In a pool robot, a filter bag lies under and beside a sealed motor box. When the pump runs, it pushes the cloth outwards, against the box. The cloth would then seal itself off and block the flow. Design the piece that keeps them apart and lets water through. Datum: robot's centre at floor level, z up, in mm.

- The motor box's flange is 296 long (x) and 108 wide (y), at z = 60 to 70. Six ribs under it, 46 apart along x and 86 long in y, reach down to z = 54.7.
- The bag's cloth passes under the box at z = 46 and rises on both sides at y = ±62.
- Two chassis bosses at (±155, 0) end at z = 52, each with a 3.3 mm hole from below.
- Pressure across the cloth: 2 kPa when clean, up to an estimated 14 kPa when clogged.
- Chlorinated water. 30,000 a year.

A trough does both jobs: its floor holds the cloth down and its two walls hold it off the sides. The floor lies at z = 49.8 to 52, and the walls rise to z = 96 at y = ±59.5, so 2.5 mm remain to the cloth's line beside them. At 292 mm it runs nearly the flange's full length.

Floor and walls are grids of 3.4 mm bars. Openings of 9.6 x 11.6 mm below and 9.6 x 10.1 mm at the sides leave nearly half of the surface open, and still carry the cloth at short intervals.

Two fixings are enough, because the box's ribs back the floor. Tabs at the ends take 4.2 mm screws into the chassis bosses. The walls stiffen the floor lengthwise, but the screws hold it only in the middle of its ends, where it is 2.2 mm thick. Even a clean bag lifts it with 2 kPa x 292 x 116 mm = 68 N, enough to bend it the 2.7 mm up to the ribs. From rib to rib its bars span only 46 mm: at 14 kPa each carries 0.21 N/mm, which gives about 16 MPa, against some 30 MPa at which polypropylene yields.

Polypropylene resists pool water and is cheap. Injection moulding with a slide at each side forms the wall grids. The walls are 2.2 mm thick and lean 1.5° outwards.

CAD program (CadQuery, mm):

```python
"""Grid guard."""

from math import cos, radians, sin, tan
import cadquery as cq

CLEAR = {4.2: 4.8, 4: 4.4, 3.5: 4, 2.9: 3.2}
MOUNT_X = 155
MOUNT_Z = 52
GUARD_X, GUARD_Y, GUARD_TOP, GUARD_T, GUARD_LEAN = 146, 59.5, 96, 2.2, 1.5
GRID_PITCH, GRID_COLUMNS, FLOOR_ROWS, WALL_ROWS, GRID_BAR = (13, 15), 21, 7, 3, 3.4


def lean(height, draft):
    return abs(height) * tan(radians(draft))


width, length, low = GRID_PITCH[0] - GRID_BAR, GRID_PITCH[1] - GRID_BAR, MOUNT_Z - GUARD_T
foot, height = GUARD_Y - lean(GUARD_TOP - low, GUARD_LEAN), GUARD_TOP - low

tabs = (
    cq.Workplane("XY", origin=(0, 0, low))
    .pushPoints([(MOUNT_X - 5, 0), (5 - MOUNT_X, 0)])
    .rect(24, 18)
    .extrude(GUARD_T)
    .edges("|Z")
    .fillet(4)
)
guard = (
    cq.Workplane("XY", origin=(0, 0, low))
    .rect(2 * GUARD_X, 2 * foot - 1)
    .extrude(GUARD_T)
    .union(tabs)
    .rarray(*GRID_PITCH, GRID_COLUMNS, FLOOR_ROWS)
    .rect(width, length)
    .cutBlind(GUARD_T)
    .pushPoints([(MOUNT_X, 0), (-MOUNT_X, 0)])
    .circle(CLEAR[4.2] / 2)
    .cutBlind(GUARD_T)
)

windows = (
    cq.Workplane("XZ", origin=(0, GUARD_Y + 1, low + height / 2 + 0.5))
    .rarray(GRID_PITCH[0], GRID_PITCH[1] - 1.5, GRID_COLUMNS, WALL_ROWS)
    .rect(width, length - 1.5)
    .extrude(2 * (GUARD_Y + 1))
)
for s in (1, -1):
    plane = cq.Plane(
        origin=(0, s * foot, low + 0.1),
        xDir=(s, 0, 0),
        normal=(0, -s * cos(radians(GUARD_LEAN)), sin(radians(GUARD_LEAN))),
    )
    wall = cq.Workplane(plane).center(0, height / 2).rect(2 * GUARD_X, height).extrude(GUARD_T)
    guard = guard.union(wall.cut(windows))

result = guard
```
